Design the moving table of a small air slide; we build 1,500 a year. Heights are from the rail's base, x from its centreline, y from the table's middle.

- Rail: 20 wide, 9.5 high. Balls of 1.588 run in its flanks at x ±10.25, height 7.5, and must recirculate through the table.
- Drive unit under the table: 20.4 wide, top at 15.2, its two upper edges chamfered by 0.9. Two M3 studs at x ±7 reach it from above.
- Tooling face at 21.5: four M3 at x ±12, y ±10; 3 mm dowels at y ±10 on the centreline.
- Each end: a stop button with an M2 shank at height 18, and a ball-return cover on two M1.6 screws at x ±12.5, height 12, and two 1.5 mm pegs at x ±12.5, height 14.7.
- Right side: a magnet bracket on two M3, 12 apart, height 18.5. Keep the table within x = 15.3 there.

The stop gives 200 N and a pitching moment of 4.7 N m. Ambient is -10 to 60 °C.

The tracks need a hard surface and the many small threads a soft core, so I mill the block from 16MnCr5, case-harden the legs with the covers' M1.6 threads masked, plate it with nickel and grind the tracks last, since nickel would flake under the balls.

It is a saddle 30 mm wide and 32 mm long. The channel is 21 mm wide and rises to 15.5 mm, which clears the drive unit by 0.3 mm at the sides and above. The length holds 19 loaded balls a side over 30 mm. The pitching moment is 4.7 of the 21 N m that the guide bears, so the end ball takes about 36 of its 160 N, along its 45° contacts. The tracks flare over their last 1 mm, so balls take up load gradually.

Return bores of 1.8 mm run through the legs at x ±13.25. The outer wall there is thin, 0.65 mm on the left side. The middle of the table lies 0.3 mm low, so only two pads are ground. The stop holes are flat-bottomed at 3.5 mm, which leaves 0.5 mm to the dowel slot.

The part in FreeCAD (millimetres):

```python
"""Carriage block."""

import math
import FreeCAD as App
import Part
from FreeCAD import Vector

PITCH = {1.6: 0.35, 2: 0.4, 2.5: 0.45, 3: 0.5, 4: 0.7, 5: 0.8}
LEAD_IN, DEBURR = 0.3, 0.15  # chamfers at mouths, ends and edges
HEIGHT = 21.5
STOP_Z = 18  # the stops above the base
DOWEL_D, DOWEL_DEPTH, DOWEL_SLOT_L, DOWEL_PILOT, DOWEL_PILOT_DEPTH = 3, 3, 4, 2.8, 3.5  # for ISO 8734 pins, 3 mm
BALL_D = 1.588  # 1/16 inch; stocked in grades 0.001 apart, and chosen for each gauged rail and block to give 0 to 0.002 of preload
TRACK_X, RETURN_X, TRACK_Z = 10.25, 13.25, 7.5
ARCH_R, CONTACT_ANGLE = 0.85, 45  # gothic arches, four-point contact: a ball bears 160 N at rest, the guide 21 N m in pitch
ARCH_CENTRE = [(ARCH_R - BALL_D / 2) * f(math.radians(CONTACT_ANGLE)) for f in (math.cos, math.sin)]  # each flank's, beyond the ball's middle
ROOT_W, ROOT_REACH = 0.5, 1  # relief for the grinding wheel, and room for grease
MOUTH_D, MOUTH_L = 1.85, 1  # the tracks of block and rail flare at their ends, so that the balls take up their load gradually
RETURN_D, RETURN_LEAD_IN = 1.8, 0.15
TABLE_L, TABLE_W, LEG_Z, TABLE_CHAMFER = 32, 30, 5, 0.5
CHANNEL_W, CHANNEL_Z, CHANNEL_R = 21, 15.5, 1.5
RECESS_W, RECESS_DEPTH = 19, 0.3
STEP_Z, STEP_DEPTH = 10, 0.2  # the left side is set back below its reference face
DECK_Z = HEIGHT - RECESS_DEPTH
TABLE_M, TABLE_PATTERN, TABLE_THREAD, TABLE_DRILL = 3, (24, 20), 4, 5.5
SIDE_PITCH, SIDE_Z, SIDE_THREAD, SIDE_DRILL = 12, HEIGHT - 3, 4.4, 5.4
TABLE_DOWEL_Y = 10
DRIVE_X, DRIVE_M, DRIVE_BORE, DRIVE_SEAT_Z = 7, 3, 5.4, 19.6  # thread and seat
STOPPER_M, STOPPER_THREAD, STOPPER_DRILL = 2, 2.9, 3.5  # flat-bottomed, it ends short of the table's dowel hole and slot
COVER_SCREW_X = 12.5
COVER_SCREW_Z = 12
COVER_M = 1.6
COVER_THREAD = 3.9
COVER_DRILL = 4.8
PEG_Z = 14.7
PEG_HOLE = 1.6
PEG_DRILL = 1.8
X, Y, Z = Vector(1, 0, 0), Vector(0, 1, 0), Vector(0, 0, 1)


def core(m):
    """The tap drill of a metric thread."""
    return round(m - PITCH[m], 2)


def countersink(at, way, d, lead_in):
    """The chamfer at a hole's mouth."""
    return Part.makeCone(d / 2 + lead_in, d / 2, lead_in, Vector(*at), way)


def hole(at, way, d, depth, lead_in=0):
    """The tools that cut a hole."""
    tools = [Part.makeCylinder(d / 2, depth, Vector(*at), way)]
    if lead_in:
        tools.append(countersink(at, way, d, lead_in))
    return tools


def tapped(at, way, m, thread, drill, lead_in=0):
    """The tools that cut a blind thread and its tap drill."""
    return hole(at, way, m, thread, lead_in) + hole(at, way, core(m), drill)


def both_sides(half):
    """A section's corners from those of its right half."""
    return [*half, *((-x, z) for x, z in reversed(half))]


def dowel_pair(x, y, z):
    """A reamed dowel hole at +y and a slot at -y, both downwards."""
    tools = hole((x, y, z), -Z, DOWEL_D, DOWEL_DEPTH, DEBURR)
    tools += hole((x, y, z), -Z, DOWEL_PILOT, DOWEL_PILOT_DEPTH)
    r = DOWEL_D / 2
    straight = DOWEL_SLOT_L / 2 - r
    a, b = Vector(x + r, -y - straight, z), Vector(x + r, -y + straight, z)
    c, d = Vector(x - r, -y + straight, z), Vector(x - r, -y - straight, z)
    slot = Part.Wire([
        Part.LineSegment(a, b).toShape(),
        Part.Arc(b, Vector(x, -y + DOWEL_SLOT_L / 2, z), c).toShape(),
        Part.LineSegment(c, d).toShape(),
        Part.Arc(d, Vector(x, -y - DOWEL_SLOT_L / 2, z), a).toShape(),
    ])
    tools.append(Part.Face(slot).extrude(-DOWEL_DEPTH * Z))
    return tools


def tracks(length):
    """The room of both ball rows, half in the rail and half in the carriage block."""
    tools = []
    for x in (-TRACK_X, TRACK_X):
        flanks = [
            Part.makeCylinder(ARCH_R, length, Vector(x + i * ARCH_CENTRE[0], -length / 2, TRACK_Z + j * ARCH_CENTRE[1]), Y)
            for i, j in ((1, 1), (-1, 1), (-1, -1), (1, -1))
        ]
        arches = flanks[0]
        for flank in flanks[1:]:
            arches = arches.common(flank)
        tools.append(arches)
        tools.append(Part.makeBox(2 * ROOT_REACH, length, ROOT_W, Vector(x - ROOT_REACH, -length / 2, TRACK_Z - ROOT_W / 2)))
    return tools


def track_mouths(length):
    """The flares at both ends of both tracks."""
    taper = (MOUTH_D - BALL_D) / 2 / MOUTH_L
    return [
        Part.makeCone(MOUTH_D / 2, MOUTH_D / 2 - 2 * MOUTH_L * taper, 2 * MOUTH_L, Vector(x, end * length / 2, TRACK_Z), -end * Y)
        for x in (-TRACK_X, TRACK_X) for end in (-1, 1)
    ]


TABLE_HOLES = [(i * TABLE_PATTERN[0] / 2, j * TABLE_PATTERN[1] / 2) for j in (-1, 1) for i in (-j, j)]


def saddle():
    """The block's outline: a deck on two legs."""
    corners = both_sides([
        (RECESS_W / 2 - RECESS_DEPTH, DECK_Z),
        (RECESS_W / 2, HEIGHT),
        (TABLE_W / 2 - TABLE_CHAMFER, HEIGHT),
        (TABLE_W / 2, HEIGHT - TABLE_CHAMFER),
        (TABLE_W / 2, LEG_Z + TABLE_CHAMFER),
        (TABLE_W / 2 - TABLE_CHAMFER, LEG_Z),
        (CHANNEL_W / 2 + LEAD_IN, LEG_Z),
        (CHANNEL_W / 2, LEG_Z + LEAD_IN),
        (CHANNEL_W / 2, CHANNEL_Z),
    ])
    points = [Vector(x, -TABLE_L / 2, z) for x, z in corners]
    solid = Part.Face(Part.makePolygon(points + points[:1])).extrude(TABLE_L * Y)
    channel_edges = [
        e for e in solid.Edges
        if abs(abs(e.CenterOfMass.x) - CHANNEL_W / 2) < 0.01
        and abs(e.CenterOfMass.y) < 0.01
        and abs(e.CenterOfMass.z - CHANNEL_Z) < 0.01
    ]
    return solid.makeFillet(CHANNEL_R, channel_edges)


block = saddle()
tools = [Part.makeBox(2 * STEP_DEPTH, TABLE_L, STEP_Z, Vector(-TABLE_W / 2 - STEP_DEPTH, -TABLE_L / 2, 0))]
tools += tracks(TABLE_L)
tools += track_mouths(TABLE_L)
for x, y in TABLE_HOLES:
    tools += tapped((x, y, HEIGHT), -Z, TABLE_M, TABLE_THREAD, TABLE_DRILL, DEBURR)
tools += dowel_pair(0, TABLE_DOWEL_Y, DECK_Z)
for side in (-1, 1):
    tools += hole((side * DRIVE_X, 0, DRIVE_SEAT_Z), Z, DRIVE_BORE, HEIGHT)
    tools += hole((side * DRIVE_X, 0, DRIVE_SEAT_Z), -Z, DRIVE_M, DRIVE_SEAT_Z - CHANNEL_Z)
    for y in (-SIDE_PITCH / 2, SIDE_PITCH / 2):
        tools += tapped((side * TABLE_W / 2, y, SIDE_Z), -side * X, TABLE_M, SIDE_THREAD, SIDE_DRILL, DEBURR)
for end in (-1, 1):
    tools += tapped((0, end * TABLE_L / 2, STOP_Z), -end * Y, STOPPER_M, STOPPER_THREAD, STOPPER_DRILL)
    for x in (-COVER_SCREW_X, COVER_SCREW_X):
        tools += tapped((x, end * TABLE_L / 2, COVER_SCREW_Z), -end * Y, COVER_M, COVER_THREAD, COVER_DRILL)
        tools += hole((x, end * TABLE_L / 2, PEG_Z), -end * Y, PEG_HOLE, PEG_DRILL, RETURN_LEAD_IN)
for x in (-RETURN_X, RETURN_X):
    tools += hole((x, -TABLE_L / 2, TRACK_Z), Y, RETURN_D, TABLE_L, RETURN_LEAD_IN)
    tools.append(countersink((x, TABLE_L / 2, TRACK_Z), -Y, RETURN_D, RETURN_LEAD_IN))

for tool in tools:
    block = block.cut(tool)

result = block
Part.show(result)
```
